Please design the link that stops an acrylic lid at 100° of opening, before its hinge ears are strained against the hood. It must not hinder the lid anywhere between shut and open.

Datum is the hinge axis. One pin sits on the lid: with the lid shut it is 80 mm in front of the axis and 14 mm below it. The other is fixed in the hood, 146 mm in front and 12 mm below. Both are 5 mm shoulder screws, put in from opposite sides, and between their heads 2.6 mm is left for the link.

With the lid shut, there is 195 mm of free length forward of the lid's pin. 

The worst load is a 10 N push on the open lid, 258 mm from the hinge. On the link's 68 mm lever that is a 38 N pull. Users see and touch this part. Yearly need: 500.

The distance between the pins decides everything here. It is 66.0 mm with the lid shut, dips to 65.3 mm at about 5°, and reaches 173.3 mm at 100°. A strip with an eye on the lid's pin and a slot on the hood's pin follows that without a second joint.

The slot's far centre is 173.1 mm from the eye. With 0.2 mm of play round the pin, it stops the lid at about 100°. The near centre is at 62.0 mm, so the pin keeps some 3 mm spare and the stay never props the lid off its seat.

It is laser-cut from 2 mm aluminium 5052-H32, which leaves 0.6 mm between the two screw heads. At 14 mm wide with a 5.4 mm slot, two strips of 4.3 mm carry the pull: 38 / (2 x 4.3 x 2) = 2.2 MPa. It reaches 180 mm forward, within the 195 mm. Tumbling takes the edges off for the user's fingers, and anodising follows.

The model, in CadQuery:

```python
"""Stay. Its eye is on the lid's pin; the hood's pin meets the slot's far end when the lid is open.

It is drawn flat, with the eye's centre on the origin and the slot along +X. The hinge and the pins
are placed from the front of the machine and the underside of its feet, with y to the rear and z up.
"""

import math

import cadquery as cq

HEIGHT = 384
ALU = 2
HOOD_ROOF = 6
LID_Z = HEIGHT - 2
HINGE_Y = 346
HINGE_Z = HEIGHT - HOOD_ROOF
LID_OPEN = 100
PAD = (26, 26, 6)
STAY_X = -262.5
STAY_W = 14
STAY_SLOT = 5.4
STAY_DROP = 12
LID_PIN = cq.Vector(STAY_X, 266, LID_Z - PAD[2] - STAY_DROP)
HOOD_PIN = cq.Vector(STAY_X, 200, HINGE_Z - STAY_DROP)

hinge = cq.Vector(STAY_X, HINGE_Y, HINGE_Z)
swing = cq.Matrix()
swing.rotateX(math.radians(-LID_OPEN))
reach = ((LID_PIN - hinge).transform(swing) + hinge - HOOD_PIN).Length
near, far = (LID_PIN - HOOD_PIN).Length - 4, round(reach - (STAY_SLOT - 5) / 2, 1)

stay = (
    cq.Workplane("XY")
    .center(far / 2, 0)
    .slot2D(far + STAY_W, STAY_W)
    .extrude(ALU)
)
slot = (
    cq.Workplane("XY")
    .center((near + far) / 2, 0)
    .slot2D(far - near + STAY_SLOT, STAY_SLOT)
    .extrude(ALU)
)
eye = cq.Workplane("XY").circle(STAY_SLOT / 2).extrude(ALU)

result = stay.cut(slot).cut(eye)
```
